Keeps hands and loose cables out of a belt drive on the front of a robot's bulkhead. Datum: the bulkhead's front face; sideways from the robot's middle, heights from the turret floor.

- Large pulley: 97 mm over its flanges, centred 148 to the side and 166 high. Small pulley: 66 mm, at -10 and 147; it moves 10 mm toward the large one for belt changes. Both end 50 mm in front of the bulkhead.
- Two spacer bolts with M6 threads end 60 mm in front of the bulkhead, at (-130, 156) and (66, 156). The second stands inside the belt's loop.
- Side plates close the space at 204 mm to each side. Another plate stands 79 mm in front of the bulkhead.
- It comes off for every belt change.
- 200 a year.

The side plate beside the large pulley already closes off that end. The guard closes the other itself: it is a front, two flanges and an end flap, bent from 2 mm DC01 sheet with three bends and no welding.

It is 122 high over its flanges, from 104 to 226. The large pulley runs from 117.5 to 214.5, which leaves over 9 mm to each flange's inner face. The front lies on the spacer bolts, 10 mm ahead of the pulleys. The flanges and the flap are 60 deep and end 2 mm short of the bulkhead, so the guard seats on its bolts and doesn't rattle on the plate.

Along the belt it runs from -150 to 200. One end stops 4 mm from the side plate, right beside the large pulley. The other stops 54 mm from its side plate. A hand fits through that gap, and with this end open it reaches the small pulley about 105 mm in, where ISO 13857 asks for 850 mm. So a flap 112 wide is bent back from the front here. Both flanges are cut back 5 mm to clear its bend, which leaves a slit of about 4 mm at each corner, too narrow for a finger. Two 6.6 mm holes take M6 screws from the front. Once the plate ahead of it is off, one key frees the guard.

CAD program (build123d, mm):

```python
"""Reach guard.

x is the height above the guard's lower edge, which lies 104 over the turret floor; y runs sideways from the robot's middle.
z runs back from the front's outer face; the bulkhead's front face is at z = 62.
"""

import math
from build123d import *

CLEAR = {3: 3.4, 4: 4.5, 5: 5.5, 6: 6.6, 8: 9, 10: 11, 12: 13.5, 16: 17.5}  # ISO 273 medium


def toward(p, length, angle):
    return p[0] + length * math.cos(math.radians(angle)), p[1] + length * math.sin(math.radians(angle))


def bearing_of(p, q):
    return math.degrees(math.atan2(q[1] - p[1], q[0] - p[0]))


GUARD_T, GUARD_GAP = 2, 60
REACH_GUARD_Y, REACH_GUARD_Z, REACH_GUARD_SCREWS = (-150, 200), (104, 226), [(-130, 156), (66, 156)]
DOWN = (Align.CENTER, Align.CENTER, Align.MAX)
X, Y = Vector(1, 0, 0), Vector(0, 1, 0)
FLIP = Rot(180, 0, 0)


def on(points, z, under=False):
    """Places at the points on a face at height z that looks up, or down."""
    return [Pos(x, y, z) * FLIP if under else Pos(x, y, z) for x, y in points]


def outline(*corners):
    """A polygon of corners (x, y) or (x, y, radius)."""
    with BuildSketch() as shape:
        Polygon(*[c[:2] for c in corners], align=None)
        for c in corners:
            if len(c) > 2:
                fillet(shape.vertices().sort_by_distance((c[0], c[1], 0))[0], c[2])
    face = shape.face()
    return face if face.normal_at().Z > 0 else -face


def folded(points, thickness, radius):
    """The section, in XZ, of a sheet whose outer face follows the points and bends to the left."""
    ways = [bearing_of(p, q) for p, q in zip(points, points[1:])]
    turns = [(a, (b - a) % 360) for a, b in zip(ways, ways[1:])]
    outer = [(*p, radius + thickness) for p in points[1:-1]]
    inner = [(*toward(p, thickness / math.cos(math.radians(turn / 2)), a + turn / 2 + 90), radius) for p, (a, turn) in zip(points[1:-1], turns)]
    return Plane.XZ * outline(points[0], *outer, points[-1], toward(points[-1], thickness, ways[-1] + 90), *inner[::-1], toward(points[0], thickness, ways[0] + 90))


def drilled(places, d, depth):
    with Locations(*places):
        Cylinder(d / 2, depth, align=DOWN, mode=Mode.SUBTRACT)


REACH_GUARD_H, REACH_GUARD_L = REACH_GUARD_Z[1] - REACH_GUARD_Z[0], REACH_GUARD_Y[1] - REACH_GUARD_Y[0]
REACH_GUARD = [(0, GUARD_GAP), (0, 0), (REACH_GUARD_H, 0), (REACH_GUARD_H, GUARD_GAP)]
REACH_FLAP = [(0, GUARD_GAP), (0, 0), (REACH_GUARD_L, 0)]  # closes the end by the small pulley
GUARD_RELIEF = 2 * GUARD_T + 1  # flanges and flap are cut back this much at their corners, to clear each other's bends

with BuildPart() as guard:
    extrude(Pos(0, REACH_GUARD_Y[0] + GUARD_RELIEF, 0) * folded(REACH_GUARD, GUARD_T, GUARD_T), amount=REACH_GUARD_L - GUARD_RELIEF, dir=Y)
    extrude(Pos(GUARD_RELIEF, REACH_GUARD_Y[0], 0) * Rot(0, 0, 90) * folded(REACH_FLAP, GUARD_T, GUARD_T), amount=REACH_GUARD_H - 2 * GUARD_RELIEF, dir=X)
    drilled(on([(z - REACH_GUARD_Z[0], y) for y, z in REACH_GUARD_SCREWS], GUARD_T), CLEAR[6], GUARD_T)

result = guard.part
```
